Needed: the end plate of a mooring arm's last boom, two a year. It holds the first wrist drive and a lidar that watches the quay.

Take the wrist axis as datum, square to the plate. The boom is a 250 × 150 mm tube with 6 mm wall that ends 450 mm away; the plate lies on its 250 mm side. The drive has a 220 mm flange on the outer face, a 150 mm case that passes through, and four M12 bolts on a 190 mm circle, at 45° to the boom. The lidar's foot, 170 × 100 mm, sits on the same face with two M12 bolts 130 mm apart along the boom; it must stay clear of the drive's flange and ahead of the tube.

The wrist can apply 2 kNm at its peak, about its axis or crosswise, and 3 kNm in a collision, when its brakes slip. It hangs in salt spray.

Crosswise torque decides the thickness, since it bends the plate over its flat side. At the pair of bolts nearer the tube about 180 mm of width is left; in 15 mm plate the modulus is 180 × 15² / 6 = 6,750 mm³, so 2 kNm gives 296 MPa, which S355 takes. A collision at 3 kNm can bend it; I accept that.

It is cut from flat plate, then drilled and tapped right through. The eye's radius of 140 mm leaves 30 mm round the drive's flange, and the 152 mm bore clears the case by 1 mm. The flanks taper to 214 mm at 900 mm from the axis: 450 mm of lap on the tube, with 18 mm free above and below at the far end for welding.

The lidar goes in the gap between flange and tube. Its middle is 330 mm from the axis, so its foot runs from 245 to 415 mm, clear of both.

CAD program (FreeCAD, mm):

```python
"""Outer tip lug."""

import math
import FreeCAD as App
import Part
from FreeCAD import Vector

DRIVES = {
    "large": ((1000, 60), (48, 930, 24), (820, 330), (320, 420), (860, 80), (24, 780, 36)),
    "medium": ((720, 50), (24, 660, 24), (580, 260), (240, 330), (560, 70), (20, 490, 30)),
    "small": ((500, 40), (10, 450, 24), (390, 200), (180, 260), (380, 60), (14, 320, 24)),
    "wrist": ((220, 18), (4, 190, 12), (150, 90), (110, 130), (140, 30), (8, 100, 12)),
    "winch": ((500, 40), (6, 450, 20), (390, 200), (280, 380), (380, 60), (6, 320, 20)),
}
BOOMS = (  # between axes, tube height, width and wall, from axis to tube, lug thickness at root and tip, drive at root and tip
    (7500, 500, 300, 10, 750, 40, 40, "large", "medium"),
    (7000, 400, 300, 8, 500, 30, 30, "medium", "small"),
    (5900, 250, 150, 6, 450, 20, 15, "small", "wrist"),
)


def circle(ring):
    count, across_ = ring[:2]
    return [(across_ / 2 * math.cos(a), across_ / 2 * math.sin(a)) for a in (math.tau * (k + 0.5) / count for k in range(count))]


def pegs(points, d, z0, z1):
    return [Part.makeCylinder(d / 2, abs(z1 - z0), Vector(x, y, min(z0, z1))) for x, y in points]


CENTRE = [(0, 0)]


def eye_lean(radius, length, height):
    return math.atan2(height / 2, length) + math.acos(radius / math.hypot(length, height / 2))


def eye(radius, length, height):
    """A round end at the origin that tapers to a straight end of that height at x = length."""
    lean = eye_lean(radius, length, height)
    touch = (radius * math.cos(lean), radius * math.sin(lean))
    upper, lower = Vector(touch[0], touch[1], 0), Vector(touch[0], -touch[1], 0)
    arc = Part.Arc(upper, Vector(-radius, 0, 0), lower).toShape()
    sides = Part.makePolygon([lower, Vector(length, -height / 2, 0), Vector(length, height / 2, 0), upper])
    return Part.Face(Part.Wire([arc] + sides.Edges))


def case_holes(size, thickness):
    return pegs(CENTRE, DRIVES[size][2][0] + 2, 0, thickness) + pegs(circle(DRIVES[size][1]), DRIVES[size][1][2], 0, thickness)


def lug_outline(k):
    _, height, _, wall, start, _, _, _, far = BOOMS[k]
    radius = DRIVES[far][0][0] / 2 + 30
    return radius, start + 1.8 * height, height - 6 * wall


def lug(k):
    tip_t, _, far = BOOMS[k][6:]
    plate = eye(*lug_outline(k)).extrude(Vector(0, 0, tip_t))
    return plate.cut(case_holes(far, tip_t))


LIDAR_X, LIDAR_BOLTS = 330, [(-65, 0), (65, 0)]

plate = lug(2).cut(pegs([(LIDAR_X + x, y) for x, y in LIDAR_BOLTS], 12, 0, BOOMS[2][6]))

result = plate
Part.show(result)
```
